Please design the iron body of a brake's electromagnet. It must pull a 79 mm steel plate against 371 N of springs, across 0.15 to 0.3 mm. Depths run rearward from the pole face; 90° is up.

- Coil on its bobbin: 44.3 bore, 61.7 outside, 15 long. A tab at its rear, 5.7 wide, points up to radius 35. Two 1.3 mm leads leave upward at depth 10, and must lie safe while the housing slides on from behind.
- Six springs, 6.2 across, at radius 35.5, every 60° from 0°. Each needs 17 mm of depth.
- Three M3 screws from the front, entering 7.3, and three M4 from behind, entering 6. Both sets are at radius 35.5, at 30, 150 and 270°.
- Housing: wall at depth 21, with an 80 mm pilot bore 3 deep; 81.5 mm free ahead of it.
- Shaft: 25 mm, turning.

It reaches 115 °C. Quantity: 10,000 a year.

Flux has to pass round the coil, so the body is a ring of sintered steel with an annular groove. Pressing forms the groove and the lead slot, which both lie along the press axis; the holes are drilled afterwards.

The groove runs from 44 to 62 mm across and is 15.5 deep, so the coil sits 0.5 mm below the poles. Behind it 5.5 mm of iron remains: π × 44 × 5.5 = 760 mm², which carries the 0.73 mWb needed at about 1 T.

A slot 6 mm wide cuts the outer pole over its full length. It takes the bobbin's tab and shelters the leads.

Spring pockets are 6.5 mm wide and 17 deep. The M3 and M4 holes share their axes, with about 1.9 mm of iron between their tips. The last 8 mm are turned to 79.96 mm for the pilot; the front is 79.4. The 27 mm bore clears the shaft, and the poles are ground flat.

The part in build123d (millimetres):

```python
"""Magnet body."""

import math
from build123d import *

LEAD_IN = 0.5  # chamfer of seats and spigots
SLIP = 0.04
TAP_DRILL = {2: 1.6, 3: 2.5, 4: 3.3, 5: 4.2, 8: 6.8}
PITCH = {2: 0.4, 3: 0.5, 4: 0.7, 5: 0.8, 8: 1.25}
BRAKE_D, BODY_L, BODY_BORE, BODY_FRONT_D, BODY_SEAT_L = 80, 21, 27, 79.4, 8
COIL_GROOVE = (44, 62)
COIL_DEPTH = 15.5
BRAKE_R, SPACER_ANGLES, BODY_THREAD, SPACER_THREAD = 35.5, (30, 150, 270), 7, 8
SPRINGS = 6
SPRING_POCKET = (6.5, 17)
BRAKE_SLOT_W = 6
UP = (Align.CENTER, Align.CENTER, Align.MIN)


def lean(height, angle):
    return height * math.tan(math.radians(angle))


def polar(radius, angles):
    return [(radius * math.cos(math.radians(a)), radius * math.sin(math.radians(a))) for a in angles]


def spread(count, start=0):
    return [start + k * 360 / count for k in range(count)]


SPACERS = BODY_SCREWS = polar(BRAKE_R, SPACER_ANGLES)
SPRING_SEATS = polar(BRAKE_R, spread(SPRINGS))


def section(points):
    """Half a section through z, as (radius, z); a third number rounds that corner."""
    with BuildSketch(Plane.XZ) as half:
        Polygon(*[point[:2] for point in points], align=None)
        for r, z, radius in [point for point in points if len(point) == 3]:
            fillet(half.vertices().sort_by_distance((r, z))[0], radius)
    return half.sketch


def annulus(outside, bore, z=0):
    with BuildSketch(Plane.XY.offset(z)) as ring:
        Circle(outside / 2)
        Circle(bore / 2, mode=Mode.SUBTRACT)
    return ring.sketch


def facing_front(z):
    return Plane((0, 0, z), x_dir=(1, 0, 0), z_dir=(0, 0, -1))


def drill_depth(size, thread):
    return thread + 2 * PITCH[size]


def tapped(face, points, size, thread):
    """Blind tapped holes into a plane; points are as seen from the rear on a face that looks to the front."""
    flip = -1 if face.z_dir.Z < -0.5 else 1
    core, depth = TAP_DRILL[size] / 2, drill_depth(size, thread)
    hole = section([(0, 0), (size / 2, 0), (size / 2, -thread), (core, -thread), (core, -depth), (0, -depth - lean(core, 31))])
    cutter = Solid.revolve(hole.face(), 360, Axis.Z)
    with Locations(*[face.location * Pos(x, flip * y) for x, y in points]):
        add(cutter, mode=Mode.SUBTRACT)


def drilled(points, diameter, z0, z1):
    with Locations(*[(x, y, z0) for x, y in points]):
        Cylinder(diameter / 2, z1 - z0, align=UP, mode=Mode.SUBTRACT)


BODY_SEAT = [((BRAKE_D - SLIP) / 2 - LEAD_IN, BODY_L), ((BRAKE_D - SLIP) / 2, BODY_L - LEAD_IN), ((BRAKE_D - SLIP) / 2, BODY_L - BODY_SEAT_L)]
BODY_FRONT = [(BODY_FRONT_D / 2 - LEAD_IN, 0), (BODY_FRONT_D / 2, LEAD_IN), (BODY_FRONT_D / 2, BODY_L - BODY_SEAT_L - 2)]


def brake_slot():
    with BuildSketch() as slot:
        Rectangle(BRAKE_SLOT_W, BRAKE_D, align=(Align.CENTER, Align.MIN))
        Circle(COIL_GROOVE[1] / 2, mode=Mode.SUBTRACT)
    return slot.sketch


bore = BODY_BORE / 2
with BuildPart() as body:
    revolve(section([*BODY_FRONT, *BODY_SEAT[::-1], (bore + LEAD_IN, BODY_L), (bore, BODY_L - LEAD_IN), (bore, LEAD_IN), (bore + LEAD_IN, 0)]))
    extrude(annulus(COIL_GROOVE[1], COIL_GROOVE[0]), amount=COIL_DEPTH, mode=Mode.SUBTRACT)
    drilled(SPRING_SEATS, SPRING_POCKET[0], 0, SPRING_POCKET[1])
    tapped(facing_front(0), SPACERS, 3, SPACER_THREAD)
    tapped(Plane.XY.offset(BODY_L), BODY_SCREWS, 4, BODY_THREAD)
    extrude(brake_slot(), amount=BODY_L, mode=Mode.SUBTRACT)

result = body.part
```
